A robot finger is a chain of small servo actuators. We need the link that joins the moving output of one to the foot of the next.

Datum: the joint axis. The output has a hub on each side, with outer faces 26 mm apart. Each hub has two M2 threads, 4 mm either side of the axis. The actuator's case is rounded to a 10 mm radius about that axis, and the joint swings from 80° one way to 20° the other.

The next actuator is 23 mm wide along the axis. Its foot has one central M3 thread and two 2 mm pins, 1.5 long, 7 mm either side along the axis. Some links carry a rubber fingertip on the same M3 thread.

Peak torque is 1.2 N m. Keep it light, as every link loads the joints before it. 3,600 a year.

The two hubs and the next foot lie on three sides of a box, so the bracket is a U: one laser-cut blank of 5052-H32 with two bends. This alloy bends without cracking at an inside radius equal to its thickness.

The sheet is 1.52 mm, just enough to swallow the 1.5 mm locating pins. The legs stand 26 mm apart inside and are 18 mm wide, with rounded ends beyond the joint axis. The web lies 20 mm from that axis. It passes the rounded case with 10 mm to spare, which leaves room for the M3 screw's head.

Each leg takes half of 1.2 N m on two screws 8 mm apart, or 75 N a screw. On a 2 mm screw in 1.52 mm sheet that is 25 MPa. The bracket is tumbled and anodised, since hands touch it.

The part in FreeCAD (millimetres):

```python
"""Finger bracket. A U that is screwed to an actuator's two hubs and carries the next actuator on its web."""

import FreeCAD as App
import Part
from FreeCAD import Vector

CLEAR = {2: 2.4, 3: 3.4, 4: 4.5, 5: 5.5, 6: 6.6, 8: 9, 10: 11, 12: 13.5, 20: 22}
CENTRE = [(0, 0)]


class ACTUATOR:
    across = 26
    screws = 4
    pins = 7
    pin = 2


class BRACKET:
    t = 1.52
    w = 18
    reach = 20


EPS = 0.001


def bore(d, depth, spots=CENTRE, top=0):
    """Holes down from a seat."""
    return [Part.makeCylinder(d / 2, depth + 2, Vector(x, y, top - depth - 1)) for x, y in spots]


def rounded_block(half, width, z0, z1, r):
    """A block along X, with its two long top edges rounded."""
    block = Part.makeBox(width, 2 * half, z1 - z0, Vector(-width / 2, -half, z0))
    edges = [e for e in block.Edges
             if e.CenterOfMass.z > z1 - EPS and abs(e.CenterOfMass.y) > half - EPS]
    return block.makeFillet(r, edges)


HUB_SCREWS = [(ACTUATOR.screws, 0), (-ACTUATOR.screws, 0)]

half, t = ACTUATOR.across / 2, BRACKET.t
low = -BRACKET.w / 2

outer = rounded_block(half + t, BRACKET.w, low, BRACKET.reach + t, 2 * t)
inner = rounded_block(half, BRACKET.w + 2, low - 1, BRACKET.reach, t)
bracket = outer.cut(inner)

# round the ends of both legs
corners = [e for e in bracket.Edges
           if e.CenterOfMass.z < low + EPS and abs(e.CenterOfMass.x) > BRACKET.w / 2 - EPS]
bracket = bracket.makeFillet(BRACKET.w / 2 - 1, corners)

holes = [Part.makeCylinder(CLEAR[2] / 2, 2 * (half + t + 1), Vector(x, -half - t - 1, z), Vector(0, 1, 0))
         for x, z in HUB_SCREWS]
holes += bore(CLEAR[3], t, top=BRACKET.reach + t)
holes += bore(ACTUATOR.pin + 0.2, t, [(0, ACTUATOR.pins), (0, -ACTUATOR.pins)], top=BRACKET.reach + t)

result = bracket.cut(holes)
Part.show(result)
```
